Removable back of a countertop baking machine's base, and the mount for its cooling fan and mains cord. Seen in the machine's axes: x from the middle, positive to the right from the front; z up from the bench.

- Covers x ±198 from z 25 to 330, lying on the pan's rear wall below z 85 and on the upper housing above z 310.
- M4 threads in those two: x 0, ±150 at z 70 and z 320.
- Each side panel is screwed to it with M4, 10.2 mm ahead of its outer face, at z 200.
- Fan 80 × 80 × 25 mm, bore 76.4 mm, holes 71.5 mm apart, centred at x 25, z 128, blowing inward.
- Cord bush for a 15.9 mm hole with flats 14.3 mm apart, at x −50, z 105.
- M4 earth bolt at x −60, z 200.
- Warm air must also escape high up; fingers must stay out.
- 300 a year.

Since the cover comes off for service, it is a nearly flat sheet with two short flanges: 1.2 mm stainless 304, laser cut and bent. The 20 mm flanges run 210 mm up each side, stiffen the sheet and hold one clinch nut each for the side panels' screws. They stop short of the top and bottom, where the cover lies flat on its neighbours.

All openings for air are 4 mm slots, too narrow for a finger. Nine of them, cut to lengths that fill the fan's 76.4 mm circle, leave about half of its bore open. Seventeen more, each 40 mm long and centred at z 265, let warm air out near the top.

The cord's hole keeps the bush's two flats, so the cord cannot twist. Fixing, fan and earth holes are 4.5 mm for M4.

The model, in CadQuery:

```python
"""Rear cover."""

from math import sqrt

import cadquery as cq

SHEET = 1.2  # also the inside bend radius
HALF = 198  # half the width between the side panels
DEPTH = 470
FOOT_H = 25
DECK_Z = 330
LAP = 20
FLANGE_L = 210
CLEAR = {3: 3.4, 4: 4.5, 5: 5.5, 6: 6.6, 8: 9}  # clearance holes
CLINCH_HOLE = 5.4  # M4 self-clinching nut of type SP, for annealed stainless sheet from 1 thick and to 90 HRB
BUSH_HOLE = 15.9
BUSH_FLATS = 14.3
FAN_BORE = 76.4
FAN_HOLES = [(x, y) for x in (-35.75, 35.75) for y in (-35.75, 35.75)]
FLANGE_Z = 197

# The outer face, seen from behind: x points to -X, y points up
REAR = cq.Plane(origin=(0, DEPTH + SHEET, 0), xDir=(-1, 0, 0), normal=(0, 1, 0))
SIDE_EARTH = (60, 200)
CORD_BUSH, GRILLE = (50, 105), (-25, 128)
LOW_REAR_SCREWS, HIGH_REAR_SCREWS = [[(x, z) for x in (-150, 0, 150)] for z in (70, DECK_Z - LAP / 2)]
FAN_SCREWS = [(GRILLE[0] + x, GRILLE[1] + y) for x, y in FAN_HOLES]

# The notches in the sheet's edges that take the flanges, with a bend relief at each end
relief = (
    cq.Workplane(REAR)
    .pushPoints([(-HALF, FLANGE_Z), (HALF, FLANGE_Z)])
    .rect(6 * SHEET, FLANGE_L + 3 * SHEET)
    .extrude(2 * SHEET, both=True)
    .edges("|Y")
    .fillet(SHEET / 2)
)

# A flange that folds forward from the side edge
flange = (
    cq.Workplane("XY", origin=(HALF, DEPTH + SHEET, FLANGE_Z))
    .moveTo(-4 * SHEET, 0)
    .lineTo(-2 * SHEET, 0)
    .tangentArcPoint((0, -2 * SHEET), relative=False)
    .lineTo(0, -LAP)
    .lineTo(-SHEET, -LAP)
    .lineTo(-SHEET, -2 * SHEET)
    .tangentArcPoint((-2 * SHEET, -SHEET), relative=False)
    .lineTo(-4 * SHEET, -SHEET)
    .close()
    .extrude(FLANGE_L / 2, both=True)
)

# For a strain relief bush; its flats keep the cord from twisting.
bush_hole = cq.Sketch().circle(BUSH_HOLE / 2).rect(BUSH_HOLE, BUSH_FLATS, mode="i")

cover = (
    cq.Workplane(REAR)
    .moveTo(0, (FOOT_H + DECK_Z) / 2)
    .rect(2 * HALF, DECK_Z - FOOT_H)
    .extrude(-SHEET)
    .cut(relief)
    .union(flange)
    .union(flange.mirror("YZ"))
)

# upper air outlet
cover = cover.pushPoints([(18 * i, 265) for i in range(-8, 9)]).slot2D(40, 4, 90).cutBlind(-SHEET)

# the fan's inlet
for x in range(-28, 29, 7):
    cover = (
        cover.pushPoints([(GRILLE[0] + x, GRILLE[1])])
        .slot2D(sqrt(FAN_BORE ** 2 - 4 * x ** 2), 4, 90)
        .cutBlind(-SHEET)
    )

cover = cover.pushPoints([CORD_BUSH]).placeSketch(bush_hole).cutBlind(-SHEET)

# screws and the earth bolt
cover = cover.pushPoints(LOW_REAR_SCREWS + HIGH_REAR_SCREWS + FAN_SCREWS + [SIDE_EARTH]).hole(CLEAR[4], 3)

# clinch nuts in both flanges
clinch_holes = (
    cq.Workplane("YZ", origin=(0, DEPTH - 9, 200))
    .circle(CLINCH_HOLE / 2)
    .extrude(HALF + SHEET, both=True)
)

result = cover.cut(clinch_holes)
```
